Behind the control panel of a mist robot we need a carrier that comes out of the cabinet with all its electrics in one piece.

Datum: the knob's axis. The cabinet's front has an opening 136 × 98 mm, centred 8 mm above the datum, with four M4 threads round it at ±77 mm across, 37 mm below and 53 mm above. On the carrier sit:
- a potentiometer with an M7 bush on the datum and a locating tab 7.8 mm to one side;
- an 8 mm lamp 38 mm above;
- behind, a 110 × 70 mm circuit board with holes at ±50 mm, 34 mm below and 26 mm above, held 14 mm behind the carrier's front face.

A dark trim sheet, 168 × 105 mm with 7 mm corners and centred on the opening, is bonded to the front and needs a flat face. A hand may push the knob with 50 N. Disinfectant wipes. 200 a year.

Everything hangs on one flat plate that covers the opening and takes the trim sheet's outline, 168 × 105 mm. It overlaps the opening by 16 mm at the sides, where the screws are.

The 50 N push sets the thickness. As a beam between the screws, 154 mm apart, a 2 mm aluminium plate gives at most 0.8 mm; at 1 mm it would give 6 mm. Stress through the knob and lamp holes is about 32 MPa.

Holes of 7.3 and 8.3 mm take potentiometer and lamp, and a 3 mm hole takes the tab, so the potentiometer cannot turn with the knob. Four 4.2 mm holes take clinched standoffs for the board, whose heads lie flush under the trim. Four 4.5 mm holes clear the fixing screws.

5052-H32 is laser cut with no bends, then powder coated black against wipes and to hide the edge round the trim. The standoffs are clinched in before the coat, which would make their holes too narrow, and their threads are plugged while it is put on.

CAD program (FreeCAD, mm):

```python
"""Control plate."""

import FreeCAD as App
import Part
from FreeCAD import Vector

PANEL_T = 2
CONTROL = (168, 105, 7)
CONTROL_Z = 354
KNOB_Z = 346
LAMP_Z = 384


def four(x, y, about=(0, 0)):
    return [(about[0] + i * x, about[1] + j * y) for j in (-1, 1) for i in (-1, 1)]


BOARD_EDGE = 5
MIST_BOARD, MIST_BOARD_Z = (110, 70), 342
HATCH_SCREWS = four(77, 45, (0, CONTROL_Z))


def plate(outline, thickness, *holes):
    """A flat piece with through holes, given as (points, diameter)."""
    flat = outline.extrude(Vector(0, 0, thickness))
    drills = [Part.makeCylinder(d / 2, thickness + 2, Vector(x, y, -1)) for points, d in holes for x, y in points]
    return flat.cut(drills)


def oblong(width, depth, radius, at=(0, 0)):
    w, d = width / 2, depth / 2
    x, y = w - radius, d - radius
    up = Vector(0, 0, 1)
    shape = Part.Wire([
        Part.makeLine(Vector(-x, -d, 0), Vector(x, -d, 0)),
        Part.makeCircle(radius, Vector(x, -y, 0), up, 270, 360),
        Part.makeLine(Vector(w, -y, 0), Vector(w, y, 0)),
        Part.makeCircle(radius, Vector(x, y, 0), up, 0, 90),
        Part.makeLine(Vector(x, d, 0), Vector(-x, d, 0)),
        Part.makeCircle(radius, Vector(-x, y, 0), up, 90, 180),
        Part.makeLine(Vector(-w, y, 0), Vector(-w, -y, 0)),
        Part.makeCircle(radius, Vector(-x, -y, 0), up, 180, 270),
    ])
    return Part.Face(shape).translated(Vector(at[0], at[1], 0))


def around(centres, pattern):
    return [(x + u, y + v) for x, y in centres for u, v in pattern]


def board_holes(size):
    return four(size[0] / 2 - BOARD_EDGE, size[1] / 2 - BOARD_EDGE)


def control_layer(thickness, *holes):
    """Origin: the knob's axis; y runs up."""
    return plate(oblong(*CONTROL, (0, CONTROL_Z - KNOB_Z)), thickness, *[(around([(0, -KNOB_Z)], points), d) for points, d in (([(0, LAMP_Z)], 8.3), *holes)])


result = control_layer(PANEL_T, (HATCH_SCREWS, 4.5), ([(0, KNOB_Z)], 7.3), ([(7.8, KNOB_Z)], 3), (around([(0, MIST_BOARD_Z)], board_holes(MIST_BOARD)), 4.2))
Part.show(result)
```
